Needed: 80,000 intermediate gears a year for the wheel drive of a toy robot. The gear turns freely on a fixed 2 mm steel pin and takes its drive from a two-start PA6 worm of module 0.6 and 5.4 mm pitch diameter, whose flanks are eased for straight teeth. The worm's axis crosses 9.9 mm from the pin. From the plane of that axis, supports leave room from 1.7 mm on one side to 7.1 mm on the other. A 24-tooth PA6 gear, module 0.6, runs 10.8 mm from the pin, with its face 3.6 to 6.6 mm down the longer side. The reduction from the worm is 12:1. At stall the gear carries 0.028 N m, at full speed it turns at about 420 rpm, and it is greased once for life.

Two starts and 12:1 call for 24 teeth. The 10.8 mm centre distance to a 24-tooth gear leaves 12 for the pinion. I make both in one piece, so the torque needs no joint.

The wheel is 3 mm thick and centred on the worm's axis. The pinion runs on for 5.4 mm, past the mating gear's far face. At 8.4 mm in all, the gear has 0.4 mm of end play. The pinion's teeth carry 0.028 / 0.0036 = 7.8 N over 3 mm, about 18 MPa at the root, which acetal stands easily. Acetal also runs well against PA6 and on a steel pin, so the 2.16 mm bore needs no bush.

Straight teeth on the wheel let the moulding come out in one pull, with both sets of teeth in the same mould half. Helical teeth would have to be screwed out.

The part in CadQuery (millimetres):

```python
"""Worm gear. z = 0 is the wheel's free face, 1.5 above the plane of the worm's axis; the pinion points down, along the longer side.
WORM_GEAR_Z counts from the worm's axis."""

from math import acos, cos, pi, radians, sin, tan
import cadquery as cq

MODULE = 0.6
BIG = 24
SMALL = 12
BACKLASH = 0.12
WORM_GEAR_Z = (1.5, -1.5, -6.9)
PIN_R = 1


def disc(*profile):
    """A round body about the z axis, from (radius, z) pairs."""
    points = [(0, profile[0][1]), *profile, (0, profile[-1][1])]
    return cq.Workplane("XZ").polyline(points).close().revolve(360, (0, 0), (0, 1))


def teeth(count):
    """The outline of an involute spur gear, 20 degrees, with a tooth on +y."""
    pitch = MODULE * count / 2
    base, tip, root = pitch * cos(radians(20)), pitch + MODULE * 0.95, pitch - MODULE * 1.25
    start = max(base, root + 0.1)
    middle = (start + tip) / 2

    def involute(a):
        return tan(a) - a

    def half(r):
        return (pi * MODULE / 2 - BACKLASH) / (2 * pitch) + involute(radians(20)) - involute(acos(min(base / r, 1)))

    def at(r, s, k):
        a = pi / 2 + 2 * pi * k / count + s * half(r)
        return r * cos(a), r * sin(a)

    outline = cq.Workplane("XY").moveTo(*at(root, -1, 0))
    for k in range(count):
        if k > 0:
            outline = outline.lineTo(*at(root, -1, k))
        outline = (
            outline.lineTo(*at(start, -1, k))
            .threePointArc(at(middle, -1, k), at(tip, -1, k))
            .lineTo(*at(tip, 1, k))
            .threePointArc(at(middle, 1, k), at(start, 1, k))
            .lineTo(*at(root, 1, k))
        )
    return outline.close()


top, step, end = WORM_GEAR_Z

result = (
    teeth(BIG).extrude(step - top)
    .union(teeth(SMALL).extrude(end - top))
    .cut(disc((PIN_R + 0.4, 0.1), (PIN_R + 0.08, -0.3), (PIN_R + 0.08, end - top - 1)))
)
```
